- Fills the space under the lower bearing of a drone's rotor motor, and keeps that bearing from dropping.
- Datum: the flat deck that closes the bore from below, and the shaft's axis.
- Bore: 27.99 mm, open down to the deck.
- Bearing: 28 mm outside, underside 6.0 mm above the deck. Its inner ring, about 17 mm outside, turns.
- A circlip turns with the shaft, 4.8 to 5.8 mm above the deck, and sweeps a circle of about 18.5 mm.
- The 12 mm shaft ends 2.3 mm above the deck.
- Rotor thrust acts upward and doesn't reach this part. Downward it takes the rotor's weight in a hard landing, under 50 N.
- The deck must seat on the motor's floor, not on the bearing.
- 4,000 a year.

Only the outer ring may be touched, so the part becomes a shallow cup with its rim upward. The rim is 24 mm inside, which clears the circlip's 18.5 mm sweep and bears on the still ring alone.

The height is 5.9 mm in a 6.0 mm space. The 0.1 mm left over lets the deck close on the motor's floor without squeezing the bearing, and the bearing can drop no further than that. The floor of the cup is 1.5 mm thick, which leaves 0.8 mm under the shaft's end.

Outside it measures 27.9 mm, so it slides into the bore by hand. Both outer edges are chamfered by 0.3 mm.

With under 50 N to carry, strength decides nothing. The 0.1 mm gap asks for a true height, so I turn the cup from 6061-T6 bar, which needs no tool of its own.

CAD program (OpenSCAD, mm):

```openscad
// Bearing cover.

$fn = 96;

// Corners (radius, height)
BEARING_COVER = [
    [0, 0], [13.65, 0], [13.95, 0.3], [13.95, 5.6],
    [13.65, 5.9], [12, 5.9], [12, 1.5], [0, 1.5]
];

rotate_extrude()
    polygon(BEARING_COVER);
```
